Two AA cells, 23 g each, lie side by side in the back of a remote control. The part closes their bay.

Datum: outer skin, on the bay's centre line at its near end; x along the cells, z inward.

- Opening: x = -0.15 to 55.05, 29.7 mm wide, with a seat 1.5 mm deep.
- Near end: a round recess, 6.7 mm across and 3 mm deep at x = -5, joined to the opening by a channel 6.2 mm wide.
- In that recess a screw with a 3.8 mm head, 1.66 mm high, a 1.4 mm waist and a 2 mm thread enters the housing. It must sit below the skin and stay with the part when undone.
- Far end: two windows 5 mm wide at y = ±7.3, through a 1.7 mm floor, reaching x = 56.4.
- Contact plates at both ends have their lower edges at z = 2.9 and must not drop.
- Opened only with a tool, by hand, many times.
- 300,000 a year.

One screw is enough if the far end hooks in. Two tabs, 4.5 mm wide, pass the windows and reach about 1 mm over the floor beyond them; the door then swings shut.

The plate is 54.7 x 29.3 x 1.5 mm, which leaves 0.2 to 0.25 mm round it and sits flush. The screw's ear is 6.4 mm across and 3 mm thick. A counterbore 1.8 mm deep sinks the 1.66 mm head. Below it the hole is 1.7 mm: the thread is driven through once, then the 1.4 mm waist turns freely and the 2 mm thread cannot fall back out.

Two pads at the near end rise to z = 2.8, just 0.1 mm under the contact plates, and keep them up. The tabs do the same at the far end.

Moulded ABS gives tabs, pads and ear in one piece and matches a plastic housing.

The part in CadQuery (millimetres):

```python
"""Handset door."""

import cadquery as cq

WALL = 1.7
RIB = 1.3
SCREW_HEAD = 3.8
DOOR = 1.5
STRIP = 0.4
PIP_HIGH = 0.6
PLATE_FOOT = 2.9
SPRING_FITTED = 3.2
DOOR_EAR_X, DOOR_EAR_D, DOOR_EAR_HIGH, DOOR_SEAT, TAB_WIDE = -5, 6.4, 3, 1.8, 4.5
KEEPER_D = 1.7

long, count, pitch = 50.3, 2, 14.6  # IEC R6
span = long + 2 * STRIP + PIP_HIGH + SPRING_FITTED
half = count * pitch / 2 + 0.2
lanes = [(k - (count - 1) / 2) * pitch for k in range(count)]

part = (
    cq.Workplane("XY")
    .center(span / 2, 0)
    .rect(span - 0.2, 2 * half - 0.3)
    .extrude(DOOR)
    .edges("|Z")
    .fillet(0.5)
)
neck = cq.Workplane("XY").center(DOOR_EAR_X / 2, 0).rect(1 - DOOR_EAR_X, DOOR_EAR_D - 0.6).extrude(DOOR)
# ear for the screw
ear = cq.Workplane("XY").center(DOOR_EAR_X, 0).circle(DOOR_EAR_D / 2).extrude(DOOR_EAR_HIGH)
part = (
    part.union(neck)
    .union(ear)
    .faces("<Z")
    .workplane(origin=(DOOR_EAR_X, 0, 0))
    .cboreHole(KEEPER_D, SCREW_HEAD + 0.4, DOOR_SEAT)
)

# two tabs that hook over the floor
tab = [(-1.2, 0), (1.2, 0), (1.2, WALL + 0.1), (2.6, WALL + 0.1), (2.6, WALL + 0.8), (2.2, WALL + 1.1), (-0.2, WALL + 1.1), (-1.2, DOOR)]
for y in (-pitch / 2, pitch / 2):
    part = part.union(
        cq.Workplane("XZ", origin=(span, y, 0)).polyline(tab).close().extrude(TAB_WIDE / 2, both=True)
    )

# pads that back up the near contacts, as the tabs do the far ones
pads = (
    cq.Workplane("XY")
    .pushPoints([(0.1 + RIB / 2, y) for y in lanes])
    .rect(RIB, TAB_WIDE)
    .extrude(PLATE_FOOT - 0.1)
)

result = part.union(pads)
```
